This near-side end frame, 311 mm long, joins a conveyor's bed to the feeding conveyor and passes 700 N to a stand centred 209 mm out. From the bed joint, the mid-height of the 105 mm deep bed (52.5 below the frame's top) and the frame's inner face, both ends take M10 bolts 22.2 mm outward at ±22.25 and -127.25, and the outer end also has a 24 mm hole midway between the upper two; the stand's M10 bolts lie at 133.2 and 285.6, 157.5 down and 22.2 outward; a lower guide's M10 bolts, tightened only from outside, at 19 and 284, 76.5 down; an upper guide's M5 screws at 61, 146 and 285, 20.9 outward and 49 up; an 11.11 mm hexagon axle at 26 and a roller bracket at 286, both 34.5 up. The 31.75 mm pulley shaft, 4.35 down and reaching 54 outward, slides from 106 to 201 with a 36 mm high guard tongue, pushed by an M16 screw 20.9 outward, and must lift out upward; 300 yearly.

Nearly everything at the tail fastens to this part, so it is a shallow pan with a flange on every side: 311 × 210 × 41.3 mm, in 3.42 mm S235 sheet, laser-cut, bent and powder coated. The end flanges take bed and neighbour, the lower one the stand and the upper one the guide.

The shaft's slot is 184 mm long and 40 mm high, which passes the 36 mm tongue with 2 mm above and below. At its outer end it opens upward, 40 mm wide, and the top flange is interrupted there for 100 mm. Without that gap the shaft's end, which reaches beyond the flange, couldn't lift out.

The guide bolts get square holes of 11 mm, which hold carriage bolts, so one spanner outside is enough. An 18 mm hole passes the M16 screw.

At the slot's inner end, counting only the 133 mm of web below it, bending is 700 × 157 / 10,080 = 11 MPa.

CAD program (build123d, mm):

```python
"""Near tail plate. x = 0 is the bed joint, and the frame runs toward -x; y is up, from 52.5 below the bed's mid-height;
z points outward from the frame's inner face."""

from build123d import *

GA10 = 3.42
PLATE_THICK = 9.53
RELIEF = 1  # a flange's ears start this far above its bend, which leaves a pan's corners open
CORNER_GAP = 0.5  # between two flanges that meet
PLATE_CORNER = 3
BOLT_HOLE = 11
BED_END = 1524
FLANGE = 41.3
GAUGE = 22.2  # line of the flange holes, from the web's inner face
TOP, DEPTH = 798, 105
BED_MID, BED_BOTTOM, PLATE_BOTTOM = TOP - DEPTH / 2, TOP - DEPTH, TOP - 2 * DEPTH
HEX_HOLE = 11.5
COUPLING_PITCH = 44.5
COUPLING_ZS = (BED_MID + COUPLING_PITCH / 2, BED_MID - COUPLING_PITCH / 2)
KNEE_Z = COUPLING_ZS[1] - DEPTH
ROLLER_D = 48.3
ROLLER_Z = TOP - 18
GAP_ROLLER_X = -1550
BELT_Z = ROLLER_Z + ROLLER_D / 2  # underside of the top run
TAIL_D = 126
TAIL_Z = BELT_Z - TAIL_D / 2
FRAME_END, END_HOLE = 1835, 24
END_LENGTH = FRAME_END - BED_END
TAIL_NOTCH, TAIL_NOTCH_DEPTH = (-1790, -1690), 12
TAIL_SLOT, TAIL_SLOT_FROM, TAIL_SLOT_TO = 40, -1760, -1576  # clears shaft and guard tongue; its outer end opens upward
GUIDE_SPACER = 12.7
GUIDE_BOLT_XS = (-1808, -1543)
GUIDE_BOLT_Z = 669
GUIDE_SCREW_HOLE = 5.5
GUIDE_SCREW_XS = (-1809, -1670, -1585)
TAKEUP_OUT = GA10 + GUIDE_SPACER + PLATE_THICK / 2  # plane of the take-up, from the web's inner face
SCREW_HOLE = 18
PIVOT_WIDTH = 203.2
PIVOT_PITCH = 152.4
END_STAND = FRAME_END - PIVOT_WIDTH / 2
STANDS = (("tail", -END_STAND, PLATE_BOTTOM), ("middle", -PIVOT_PITCH, BED_BOTTOM), ("drive", END_STAND, PLATE_BOTTOM))
STAND_BOLTS = {name: (x - PIVOT_PITCH / 2, x + PIVOT_PITCH / 2) for name, x, _ in STANDS}


def outline(*corners):
    """A flat face through these corners."""
    area = sum(a[0] * b[1] - a[1] * b[0] for a, b in zip(corners, corners[1:] + corners[:1]))
    with BuildSketch() as face:
        Polygon(*(corners if area > 0 else corners[::-1]), align=None)
    return face.sketch


def span(x0, x1, y0, y1):
    return outline((x0, y0), (x1, y0), (x1, y1), (x0, y1))


def flange(start, end, t, reach, ears=(0, 0)):
    """A square bend up from a sheet on z = 0 that lies left of the line start to end, which is the flange's outer face.
    Ears lengthen the flat part past the bend, to close a corner."""
    start, end = Vector(*start), Vector(*end)
    along = (end - start).normalized()
    plane = Plane(start, Vector(0, 0, 1).cross(along), along)
    with BuildPart() as bent:
        with BuildSketch(plane):
            with BuildLine():
                RadiusArc((2 * t, 0), (0, 2 * t), 2 * t)
                Polyline((0, 2 * t), (0, reach), (t, reach), (t, 2 * t))
                RadiusArc((t, 2 * t), (2 * t, t), -t)
                Line((2 * t, t), (2 * t, 0))
            make_face()
        extrude(amount=(end - start).length, dir=along)
        if any(ears):
            with BuildSketch(plane.offset(-ears[0])):
                add(span(0, t, 2 * t + RELIEF, reach))
            extrude(amount=(end - start).length + sum(ears), dir=along)
    return bent.part


BEND_ZONE = 2 * GA10
EAR = BEND_ZONE - GA10 - CORNER_GAP


def end_holes():
    """The butt coupling's holes, as seen on Plane.YZ."""
    with BuildSketch() as holes:
        with Locations(*[(z - BED_BOTTOM, GAUGE) for z in (*COUPLING_ZS, KNEE_Z)]):
            Circle(BOLT_HOLE / 2)
    return holes.sketch


end, edge = BEND_ZONE - END_LENGTH, DEPTH - BEND_ZONE
notch = [x + BED_END for x in TAIL_NOTCH]
with BuildSketch() as slot:  # with its bearings and upper guides off, the pulley lifts out
    add(span(TAIL_SLOT_FROM, TAIL_SLOT_TO, TAIL_Z - TAIL_SLOT / 2, TAIL_Z + TAIL_SLOT / 2))
    add(span(TAIL_SLOT_FROM, TAIL_SLOT_FROM + TAIL_SLOT, TAIL_Z, TOP))
    fillet(slot.vertices(), PLATE_CORNER)
with BuildPart() as plate:
    with BuildSketch():
        add(span(end, -BEND_ZONE, -edge, edge))
        add(span(*notch, DEPTH - TAIL_NOTCH_DEPTH, DEPTH), mode=Mode.SUBTRACT)
        with Locations((BED_END, -BED_BOTTOM)):
            add(slot.sketch, mode=Mode.SUBTRACT)
            with Locations((GAP_ROLLER_X, ROLLER_Z)):
                RegularPolygon(HEX_HOLE / 2, 6, major_radius=False, rotation=30, mode=Mode.SUBTRACT)
            with Locations(*[(x, GUIDE_BOLT_Z) for x in GUIDE_BOLT_XS]):
                Rectangle(BOLT_HOLE, BOLT_HOLE, mode=Mode.SUBTRACT)
    extrude(amount=GA10)
    add(flange((end, -DEPTH), (-BEND_ZONE, -DEPTH), GA10, FLANGE, (EAR, EAR)))
    add(flange((0, -edge), (0, edge), GA10, FLANGE, (GA10, GA10)))
    add(flange((-BEND_ZONE, DEPTH), (notch[1], DEPTH), GA10, FLANGE, (EAR, 0)))
    add(flange((notch[0], DEPTH), (end, DEPTH), GA10, FLANGE, (0, EAR)))
    add(flange((-END_LENGTH, edge), (-END_LENGTH, -edge), GA10, FLANGE, (GA10, GA10)))
    with BuildSketch(Plane.XZ.offset(DEPTH)):
        with Locations(*[(x + BED_END, GAUGE) for x in STAND_BOLTS["tail"]]):
            Circle(BOLT_HOLE / 2)
    extrude(amount=-GA10, mode=Mode.SUBTRACT)
    with BuildSketch(Plane.XZ.offset(-DEPTH)):
        with Locations(*[(x + BED_END, TAKEUP_OUT) for x in GUIDE_SCREW_XS]):
            Circle(GUIDE_SCREW_HOLE / 2)
    extrude(amount=GA10, mode=Mode.SUBTRACT)
    for x, middle, d in ((GA10 - END_LENGTH, (DEPTH / 2, GAUGE), END_HOLE), (0, (TAIL_Z - BED_BOTTOM, TAKEUP_OUT), SCREW_HOLE)):
        with BuildSketch(Plane.YZ.offset(x)):
            add(end_holes())
            with Locations(middle):
                Circle(d / 2)
        extrude(amount=-GA10, mode=Mode.SUBTRACT)

result = plate.part
```
